A loose lid closes the ash hole in a stove's floor. The user lowers it by a loop with a poker, without seeing the hole. Design the guide under the lid that brings it into place and keeps it there.

- The hole is 70 mm square with 3 mm corner radii, in 5 mm plate.
- The lid is 86 mm square and 5 mm thick, and rests on the floor round the hole. That contact is the only seal, so nothing may hold the lid up or warp its rim.
- Below the floor, a chute 74 mm wide inside goes down 40 mm.

Expect glowing coals above and ash everywhere. The guide should still find the hole when the lid comes down 8 mm off centre. Annual need: 2,000.

Blind fitting calls for a taper in both directions. A folded channel gives it: 3 mm S235, laser cut, with two bends. The legs lean in by 24 degrees, and their edges are cut to the same angle. At the tips the guide is over 9 mm a side narrower than at the top, and 11 mm a side narrower than the hole, so it enters when 8 mm off centre.

At its widest it is 67 mm square, which leaves 1.5 mm a side in the hole. Heated by 600 °C it grows by about 0.6 mm in all, so it doesn't jam. It reaches 28.5 mm below the lid, well inside the chute.

The seal decides the joint. A 12 mm hole in the middle takes a plug weld to the lid, so no bead comes near the rim where the lid rests.

The model, in CadQuery:

```python
"""Plug spigot. A channel, plug welded under the lid, so that no bead comes near the seat. Its legs lean in and taper, and lead it into the hole."""

from math import cos, radians, sin, tan
import cadquery as cq

DUCT = 3
ASH_HOLE = 70
SPIGOT_W, SPIGOT_LEG, SPIGOT_LEAD, PLUG_WELD = ASH_HOLE - 3, 22, 24, 12


def both_sides(half):
    """The points of a symmetric outline, from those of its right half."""
    return [*half, *[(-x, y) for x, y in reversed(half)]]


half, lead, bend = SPIGOT_W / 2, radians(SPIGOT_LEAD), 1.5 * DUCT / tan(radians(45 - SPIGOT_LEAD / 2))
corner = (half - 2 * DUCT + bend, -DUCT / 2)
tip = (corner[0] - (bend + SPIGOT_LEG) * sin(lead), corner[1] - (bend + SPIGOT_LEG) * cos(lead))

# Half the sheet's thickness, across the leg's end
across = (DUCT / 2 * cos(lead), -DUCT / 2 * sin(lead))
outline = both_sides([
    (corner[0] - bend / 3, -DUCT),
    (tip[0] - across[0], tip[1] - across[1]),
    (tip[0] + across[0], tip[1] + across[1]),
    (corner[0] + bend / 3, 0),
])

# Folded channel, with inside radii of one thickness
spigot = (
    cq.Workplane("XZ")
    .polyline(outline).close()
    .extrude(half, both=True)
    .edges("|Y and >>Z[-2]").fillet(DUCT)
    .edges("|Y and >Z").fillet(2 * DUCT)
)

# Taper of the legs
taper = [(half - SPIGOT_LEG * tan(lead), 0), (half, 0), (half, SPIGOT_LEG)]
leg_plane = cq.Plane(origin=(tip[0], 0, tip[1]), xDir=(0, 1, 0), normal=(cos(lead), 0, -sin(lead)))
trim = (
    cq.Workplane(leg_plane)
    .polyline(taper).close()
    .polyline([(-x, y) for x, y in taper]).close()
    .extrude(DUCT, both=True)
)
spigot = spigot.cut(trim).cut(trim.rotate((0, 0, 0), (0, 0, 1), 180))

result = spigot.faces(">Z").workplane(origin=(0, 0, 0)).hole(PLUG_WELD)
```
